The right side of the upper body of an outdoor robot, ten a year. The body is a welded, painted shell of flat facets. Datum: centreline, lower edge of the body; x to the left, y to the rear, z up, in mm.

- Lower side panel: inner face at x −186. Its top edge runs at z 312 back from y −135, and slopes down forward to y −195, z 220.
- Front panel: its edge runs from (−165, −267.5, 120) to (−184.5, −150, 516).
- Corner panel below: its edge runs from that first point to (−184.5, −195, 220).
- Hood: roof edge at z 516, rear wall at y −51.5.
- Ledge behind the hood at z 420. Its corner is cut off from (−184.5, 148) to (−135, 197), above a lower ledge at z 313.5.
- A light bar's lens, 270 × 18, shows through at y −8, z 378. The bar is held from inside by M3 threads 284 apart.
- Joints must keep rain out.

Three flat areas meet here: the side itself, a long triangle that turns in to the front panel, and the cut-off rear corner. Cut separately they would need two more welds, one of them 299 mm long, and each weld pulls thin sheet out of shape. So I laser-cut one blank from 1.5 mm 5052 aluminium and make both edges as folds. This alloy bends and welds well.

The side's outer face lies at x −186, against the inside of the lower panel, and reaches 20 mm down behind its top edge. The lap opens upward, so its weld has to keep the rain out, and that weld has some tolerance in height.

The light bar's opening is 271 × 19 mm, half a millimetre clear all round. Two 3 mm holes beside it take pressed-in M3 studs, so no screw heads show outside. The other edges end on their neighbours for corner welds, and the piece is painted with the finished shell.

The part in CadQuery (millimetres):

```python
"""Right cheek."""

from math import atan2, cos, radians, sin, tan
import cadquery as cq

BEND_RADIUS = 1.5  # inside
BODY_HALF = 187.5
SKIN = 1.5
FLANK_X = BODY_HALF - SKIN
CHEEK_X = FLANK_X - SKIN
CHIN_X, CHIN_Y, CHIN_Z, LEAN = 165, -267.5, 120, 16.5
APEX = (-195, 220)
WAIST_Y, WAIST_Z, LAP = -135, 312, 20
LEDGE_Z, LEDGE_Y, HOOD_Y = 420, 148, -51.5
BACK_X, BACK_Y = 135, 197
SHOULDER_Z = 516
LIGHT_Y, LIGHT_Z, LIGHT_L, LIGHT_H, LIGHT_STUD = -8, 378, 270, 18, 142


def front_y(z):
    return CHIN_Y + (z - CHIN_Z) * tan(radians(LEAN))


CHIN, SHOULDER = (CHIN_X, CHIN_Y, CHIN_Z), (CHEEK_X, front_y(SHOULDER_Z), SHOULDER_Z)
LIGHT_STUDS = [(LIGHT_Y + side * LIGHT_STUD, LIGHT_Z) for side in (-1, 1)]


def make_front_facet():
    """The triangular front facet and its bend, with the y shift of the side wall's front edge that makes room for them."""
    apex, shoulder, chin = cq.Vector(CHEEK_X, *APEX), cq.Vector(*SHOULDER), cq.Vector(*CHIN)
    along = (shoulder - apex).normalized()
    plane = cq.Plane(origin=apex, xDir=along, normal=along.cross(chin - apex))
    angle = plane.zDir.getAngle(cq.Vector(1, 0, 0))
    setback = BEND_RADIUS * tan(angle / 2)
    shift = setback / along.z

    # The triangle stops at the bend
    length = (shoulder - apex).Length
    tip = plane.toLocalCoords(chin)
    part = setback / tip.y
    low, high = tip.x * part, length + (tip.x - length) * part
    facet = (
        cq.Workplane(plane)
        .polyline([(low, setback), (high, setback), (tip.x, tip.y)])
        .close()
        .extrude(SKIN)
    )

    # The bend runs as far as both walls reach
    start = apex + cq.Vector(0, shift, 0)
    span = high - shift * along.y
    bend = (
        cq.Workplane(cq.Plane(origin=start, xDir=along, normal=along.cross(cq.Vector(1, 0, 0))))
        .rect(span, SKIN, centered=False)
        .revolve(angle * 180 / radians(180), (1, -BEND_RADIUS), (0, -BEND_RADIUS))
    )
    return facet.union(bend, tol=1e-4), shift


def make_corner():
    """The rear corner, bent inwards from the side wall."""
    ledge = WAIST_Z + SKIN
    angle = atan2(CHEEK_X - BACK_X, BACK_Y - LEDGE_Y)
    setback = BEND_RADIUS * tan(angle / 2)
    bend_x, bend_y = CHEEK_X - setback * sin(angle), LEDGE_Y + setback * cos(angle)
    dx, dy = SKIN * cos(angle), SKIN * sin(angle)
    corner = (
        cq.Workplane("XY", origin=(0, 0, ledge))
        .moveTo(CHEEK_X, LEDGE_Y - 10)
        .lineTo(CHEEK_X, LEDGE_Y - setback)
        .tangentArcPoint((bend_x, bend_y), relative=False)
        .lineTo(BACK_X, BACK_Y)
        .lineTo(BACK_X + dx, BACK_Y + dy)
        .lineTo(bend_x + dx, bend_y + dy)
        .tangentArcPoint((CHEEK_X + SKIN, LEDGE_Y - setback), relative=False)
        .lineTo(CHEEK_X + SKIN, LEDGE_Y - 10)
        .close()
        .extrude(LEDGE_Z - ledge)
    )
    return corner, setback


def make_left_cheek():
    """Laps inside the flank; its long front facet turns in to the front panel."""
    facet, front_shift = make_front_facet()
    corner, back_setback = make_corner()
    foot, back = WAIST_Z - LAP, LEDGE_Y - back_setback
    edge = [
        (APEX[0] + front_shift, APEX[1]),
        (APEX[0] + LAP, APEX[1]),
        (WAIST_Y + LAP / 2, foot),
        (back, foot),
        (back, LEDGE_Z),
        (HOOD_Y, LEDGE_Z),
        (HOOD_Y, SHOULDER_Z),
        (SHOULDER[1] + front_shift, SHOULDER_Z),
    ]
    side = cq.Workplane("YZ", origin=(CHEEK_X, 0, 0))
    light = (
        cq.Workplane("YZ", origin=(CHEEK_X, LIGHT_Y, LIGHT_Z))
        .rect(LIGHT_L + 1, LIGHT_H + 1)
        .extrude(2 * SKIN, both=True)
        .edges("|X")
        .fillet(2)
    )
    studs = (
        cq.Workplane("YZ", origin=(CHEEK_X, 0, 0))
        .pushPoints(LIGHT_STUDS)
        .circle(3 / 2)
        .extrude(8, both=True)
    )
    return (
        side.polyline(edge)
        .close()
        .extrude(SKIN)
        .union(facet, tol=1e-4)
        .union(corner, tol=1e-4)
        .cut(light)
        .cut(studs)
    )


result = make_left_cheek().mirror("YZ")
```
